On each side of a small helicopter's gearbox tower there is a 26 mm round window in a 3 mm side plate. Behind it, flush with the plate's inner face, stands a 7 mm wide upright rib of the gear case. The rib has an M3 thread on the window's centre, and that thread's hole is also where grease goes in.

Design the cover that closes the window and whose screw closes the grease hole. It should centre itself, come off with a hex key and keep dust out. The nearest screw heads on the side plate are 5.7 mm across, with their centres 26.9 mm from the window's. The only load is the screw's own clamping. Two per aircraft, so 80 a year.

The cover is round and has one central screw, so it is a turned piece in 6061-T6, anodised.

A spigot of 25.7 mm enters the 26 mm window with 0.15 mm of play all round and centres the cover. It is 3 mm long, as deep as the side plate is thick. Its end therefore meets the gear case's rib just as the flange meets the plate. The M3 screw clamps against solid metal and doesn't bend the flange.

The flange is 34 mm across and 1.5 mm thick, so it laps the window's edge by 4 mm. Its 17 mm radius stays 7 mm clear of the nearest screw heads. A 3.4 mm hole takes the screw. The spigot's end has a 0.4 mm chamfer to find the window, and the flange's outer edge is chamfered by 0.5 mm.

The part in CadQuery (millimetres):

```python
"""Inspection cover."""

import cadquery as cq

CLEAR = {2: 2.4, 2.5: 2.9, 3: 3.4, 4: 4.5, 5: 5.5}
TOWER_SIDE = 3
WINDOW_D = 26


def turned(points):
    """A profile of (radius, z) revolved about z."""
    return cq.Workplane("XZ").polyline(points).close().revolve(360, (0, 0, 0), (0, 1, 0))


spigot, top = WINDOW_D / 2 - 0.15, TOWER_SIDE + 1.5
result = turned([
    (CLEAR[3] / 2, 0),
    (spigot - 0.4, 0),
    (spigot, 0.4),
    (spigot, TOWER_SIDE),
    (17, TOWER_SIDE),
    (17, top - 0.5),
    (16.5, top),
    (CLEAR[3] / 2, top),
])
```
